- A cart has two of these, one driven and one free; one part should serve both. That makes 600 a year.
- Datum: the axle's middle, x outward.
- Ball bearings 6207 (35 × 72 × 17), inner faces at x ±358, are clamped inward against the axle. They accept about 10 minutes of arc of tilt.
- Wheel hubs, bore 35, sit from x ±414 to ±460, each with a key 10 × 8 × 28 centred at ±437. A cap and an M10 screw at each end clamp hub, spacer and bearing.
- On the driven axle a sprocket, bore 35, sits from x −386 to −414, with the same key centred at −400. Peak torque: 89 N m.
- Each wheel pushes up with 5.9 kN at x ±443.
- Room: radius 32 out to x ±298, and 26 from there to ±356.

Tilt in the bearings governs here, more than strength. The load acts 76.5 mm outside each bearing's middle, which gives 451 N m along the whole span. A 45 mm shaft would tilt 14 minutes of arc. A 55 mm body with 45 mm necks tilts about 8, and the necks, from x 299 outward, keep within the tighter room.

The 35 mm seats see 451 N m / 4,209 mm³ = 107 MPa, reversed at each turn. The axle is therefore 42CrMo4, and the shoulder's root has a radius of 1 mm, ground together with the seat. The seat is 35.01 under the bearing and 34.97 beyond it, so hubs and sprocket slide on.

The axle is turned, its keyways are milled and its seats ground. Three keyways, 5 deep, lie in one line; the free axle simply leaves one empty. At 89 N m the sprocket's key bears with 94 MPa. The ends stop at x ±459, 1 mm inside the hubs, so the caps clamp the hubs and not the axle. Both ends are tapped M10, 20 deep.

The model, in CadQuery:

```python
"""Axle. It lies along z, which is the brief's x, with the origin at its middle."""

import cadquery as cq

AXLE_D = 55
SHOULDER_D = 45
SEAT_D = 35
SLIP = 0.03
TIGHT = 0.01
BEARING_W = 17
KEY_W, KEY_DEPTH = 10, 5  # DIN 6885: width, depth in shaft
KEY_L = 28
NECK_X = 294
SHOULDER_X = 358
SPROCKET_X = 386
AXLE_END = 459
RING_X = SHOULDER_X + BEARING_W
ROOT_R = 1  # at the roots of the bearing seats, which bend to and fro as they turn
TRAVEL_KEY_X = SPROCKET_X + KEY_L / 2
WHEEL_KEY_X = 437
SHOULDER_CHAMFER = 0.5
END_CHAMFER = 1

AXLE_THREAD = 20
THREAD_D = 10
PITCH = 1.5  # ISO 261

# (radius, z) from the neck to the end
tight_r = (SEAT_D + TIGHT) / 2
slip_r = (SEAT_D - SLIP) / 2
seat = [
    (AXLE_D / 2, NECK_X),
    (SHOULDER_D / 2, NECK_X + (AXLE_D - SHOULDER_D) / 2),
    (SHOULDER_D / 2, SHOULDER_X - SHOULDER_CHAMFER),
    (SHOULDER_D / 2 - SHOULDER_CHAMFER, SHOULDER_X),
    (tight_r, SHOULDER_X),
    (tight_r, RING_X - 0.5),
    (slip_r, RING_X),
    (slip_r, AXLE_END - END_CHAMFER),
    (slip_r - END_CHAMFER, AXLE_END),
    (0, AXLE_END),
]
profile = [(r, -z) for r, z in reversed(seat)] + seat

axle = cq.Workplane("XZ").polyline(profile).close().revolve(360, (0, 0, 0), (0, 1, 0))

axle = (
    axle.edges("%CIRCLE")
    .filter(lambda e: abs(abs(e.Center().z) - SHOULDER_X) < 0.01 and e.radius() < tight_r + 0.1)
    .fillet(ROOT_R)
)

# keyways on the +x side
keyways = (
    cq.Workplane("YZ")
    .workplane(offset=SEAT_D / 2 - KEY_DEPTH)
    .pushPoints([(0, z) for z in (-WHEEL_KEY_X, -TRAVEL_KEY_X, WHEEL_KEY_X)])
    .slot2D(KEY_L, KEY_W, 90)
    .extrude(6)
)
axle = axle.cut(keyways)

# Blind tapped holes, drilled three pitches deeper.
for end in ("<Z", ">Z"):
    axle = axle.faces(end).workplane(origin=(0, 0, 0)).hole(THREAD_D, AXLE_THREAD)
    axle = axle.faces(end).workplane(origin=(0, 0, 0)).hole(THREAD_D - PITCH, AXLE_THREAD + 3 * PITCH)

result = axle
```
